Where the outer cross beams of a gripper lie across its main beams, the corner needs bracing against racking. Take the line where the planes of the two beam faces meet as datum. Both beams have 10 mm bevels along their corners, so their faces are flat over the middle 60 mm. The main beam is 80 mm high, with M8 through bolts 40 mm up and 75 mm either side of the cross beam's centre line. The cross beam is 80 mm wide, with one M8 through bolt on its centre line, 38 mm out.

Each brace carries about 180 N of a 300 kg load, and twice that in an emergency stop. Eight are fitted per gripper, 8,000 a year. It stays with the gripper in factory air, and its weight comes off the payload.

Two faces at right angles and three bolts call for a bent sheet, and 5052-H32 takes the bend and keeps the weight down. Laser cutting and one bend suit 8,000 a year without a press tool.

The foot is 80 mm wide, as wide as the cross beam, and 56 mm long. At 370 N on a 38 mm lever, a 5 mm sheet of that width sees 370 x 38 / 333 = 42 MPa, well under its yield.

The upright spreads to 186 mm to reach both bolts, and stops at 77 mm, inside the beam's height. It starts to widen 4 mm above the bend, so the wings stay flat while the 80 mm strip is folded. Between its two 36 mm wide legs it is cut down to 36 mm high. The inside radius is 6 mm.

CAD program (FreeCAD, mm):

```python
"""Gusset."""

import math
import FreeCAD as App
import Part
from FreeCAD import Vector

CLEAR = {3: 3.4, 4: 4.5, 5: 5.5, 6: 6.6, 8: 9, 10: 11, 12: 13.5, 16: 17.5, 20: 22, 24: 26}


def polar(radius, angle, about=(0, 0)):
    return about[0] + radius * math.cos(math.radians(angle)), about[1] + radius * math.sin(math.radians(angle))


BEAM = 80
STATION = 150
GUSSET = {"thick": 5, "radius": 6, "foot": 56, "bolt": 38, "leg": 36}


def sector(near, far, first, last, about, x):
    """A ring sector on the YZ plane at x."""
    a, b, c = [Vector(x, *polar(near, t, about)) for t in (first, (first + last) / 2, last)]
    d, e, f = [Vector(x, *polar(far, t, about)) for t in (first, (first + last) / 2, last)]
    return Part.Face(Part.Wire([
        Part.Arc(a, b, c).toShape(),
        Part.LineSegment(c, f).toShape(),
        Part.Arc(f, e, d).toShape(),
        Part.LineSegment(d, a).toShape(),
    ]))


def angle(sizes, foot, upright, wide):
    """A sheet with one square bend along X: the foot lies on z = 0 and runs to +Y, the upright stands on y = 0. Both outlines begin where the bend ends."""
    outer = sizes["radius"] + sizes["thick"]
    bend = sector(sizes["radius"], outer, 180, 270, (outer, outer), -wide / 2).extrude(Vector(wide, 0, 0))
    return foot.multiFuse([bend, upright]).removeSplitter()


def leg(sizes, wide, long, corner, d, spots):
    start, thick = sizes["radius"] + sizes["thick"], sizes["thick"]
    plate = Part.makeBox(wide, long - start, thick, Vector(-wide / 2, start, 0))
    corners = [e for e in plate.Edges
               if abs(e.CenterOfMass.z - thick / 2) < 0.01 and e.CenterOfMass.y > long - 0.01]
    plate = plate.makeFillet(corner, corners)
    for x, y in spots:
        plate = plate.cut(Part.makeCylinder(d / 2, thick + 2, Vector(x, y, -1)))
    return plate


def make_gusset():
    thick = GUSSET["thick"]
    start, x, half = GUSSET["radius"] + thick, STATION / 2, GUSSET["leg"] / 2
    side = [(BEAM / 2, start), (BEAM / 2, start + 4), (x + half, start + 8), (x + half, BEAM - 3), (x - half, BEAM - 3), (x - half - 6, 36)]
    points = [Vector(a, 0, b) for a, b in side + [(-a, b) for a, b in side[::-1]]]
    upright = Part.Face(Part.makePolygon(points + [points[0]])).extrude(Vector(0, thick, 0))
    corners = [e for e in upright.Edges
               if abs(e.CenterOfMass.y - thick / 2) < 0.01 and e.CenterOfMass.z > start + 5]
    upright = upright.makeFillet(15, corners)
    for a in (-x, x):
        upright = upright.cut(Part.makeCylinder(CLEAR[8] / 2, thick + 2, Vector(a, -1, BEAM / 2), Vector(0, 1, 0)))
    foot = leg(GUSSET, BEAM, GUSSET["foot"], 14, CLEAR[8], [(0, GUSSET["bolt"])])
    return angle(GUSSET, foot, upright, BEAM)


result = make_gusset()
Part.show(result)
```
